This wheel turns the crankshaft of a small walking robot at 136 rpm, and must pass 37 N mm when the motor stalls. It runs greased on a fixed 1.5 mm steel axle. A 10-tooth pinion drives it 4:1 at 7.55 mm centres, with module 0.3, 20 degrees and a profile shift of +0.3. Measured along the axle from the gear case's open face, the pocket's floor lies 2.8 mm behind, and a cover in front leaves an opening 4.5 mm in radius. The crank ends in a 1 mm wire pin, 3.5 mm off its axis, which reaches 0.7 mm behind that face. The two axes may lie half a millimetre apart. The crank's nearest link passes 2 mm in front. The yearly need is 400.

The ratio asks for 40 teeth, and the pinion's shift for -0.3 on the wheel. The rim is 2.5 mm wide, with 0.15 mm of play to floor and cover. At a stall the teeth carry 37 / 6 = 6.2 N, about 25 MPa at the root, which PA6 stands.

An 8 mm nave passes through the cover's opening and stops 0.5 mm short of the crank's link. It also lengthens the bearing on the axle. In its face a radial slot, 1.15 mm wide, takes the crank pin. The pin can slide half a millimetre in or out, so misaligned axes don't bind. The slot is 2.7 mm deep and the pin enters 2.2 mm, so it never touches bottom. It presses with 37 / 3.5 = 11 N, about 5 MPa.

The blank is turned, drilled and parted off in one chucking, so bore and nave run true. The slot is then milled, and the teeth are hobbed on the bore.

The model, in build123d:

```python
"""Output wheel. The slot in its nave drives the rear crank pin, and lets the wheel's axis lie half a millimetre off the crank's.

The origin lies on the axle's centre line in the rim's front face, 0.15 mm behind the gear case's open face; z points forward, to the crank.
"""

import math
from build123d import *

SHEET = 1
WASHER_T = 0.3
END_PLAY = 0.1
LAYER = SHEET + WASHER_T + END_PLAY
PLATE_GAP = 24
DEPTH = PLATE_GAP + 2 * SHEET
THROW = 3.5
ARM_GAP = 4.6
MODULE = 0.3
PRESSURE_ANGLE = 20
BACKLASH = 0.04
WHEEL_TEETH = 40
PINION_SHIFT = 0.3
WHEEL_W = 2.5
GEAR_PLAY = 0.15
STUB_D = 1.5
AXLE_FIT = 0.05
NAVE_D, NAVE_GAP, SLOT_W, SLOT_PLAY, SLOT_DEPTH = 8, 0.5, 1.15, 0.5, 2.7  # the rear crank pin ends in a radial slot of the output wheel
STANDOFF_L = 8
ARM_PAIR = LAYER + SHEET
STAY_Y = DEPTH + STANDOFF_L
CASE_Y = STAY_Y + SHEET
NAVE_Y = DEPTH + ARM_GAP + ARM_PAIR + NAVE_GAP
NAVE_L = CASE_Y + GEAR_PLAY - NAVE_Y
ON_FLOOR = (Align.CENTER, Align.CENTER, Align.MIN)


def spur_gear(teeth, shift):
    """An involute outline with a tooth on +x; each flank is one arc."""
    pressure = math.radians(PRESSURE_ANGLE)
    pitch = MODULE * teeth / 2
    base, root, tip = pitch * math.cos(pressure), pitch + MODULE * (shift - 1.25), pitch + MODULE * (shift + 1)
    half = (MODULE * (math.pi / 2 + 2 * shift * math.tan(pressure)) - BACKLASH) / (2 * pitch) + math.tan(pressure) - pressure

    def flank(radius, side):
        roll = math.acos(min(base / radius, 1))
        angle = side * (half - math.tan(roll) + roll)
        return radius * math.cos(angle), radius * math.sin(angle)

    low = max(base, root)
    with BuildSketch() as tooth:
        with BuildLine():
            for side in (-1, 1):
                ThreePointArc(*(flank(r, side) for r in (low, (low + tip) / 2, tip)))
            Line(flank(tip, -1), flank(tip, 1))
            Polyline(flank(low, -1), flank(root - MODULE, -1), flank(root - MODULE, 1), flank(low, 1))
        make_face()
    with BuildSketch() as sketch:
        Circle(root)
        with PolarLocations(0, teeth):
            add(tooth.sketch)
    return sketch.sketch


teeth = spur_gear(WHEEL_TEETH, -PINION_SHIFT)
with BuildPart() as part:
    extrude(teeth, WHEEL_W, dir=(0, 0, -1))
    Cylinder(NAVE_D / 2, NAVE_L, align=ON_FLOOR)
    with BuildSketch(Plane.XY.offset(NAVE_L)):
        SlotCenterPoint((THROW, 0), (THROW + SLOT_PLAY, 0), SLOT_W)
    extrude(amount=-SLOT_DEPTH, mode=Mode.SUBTRACT)
    with Locations((0, 0, NAVE_L)):
        Hole((STUB_D + AXLE_FIT) / 2)

result = part.part
```
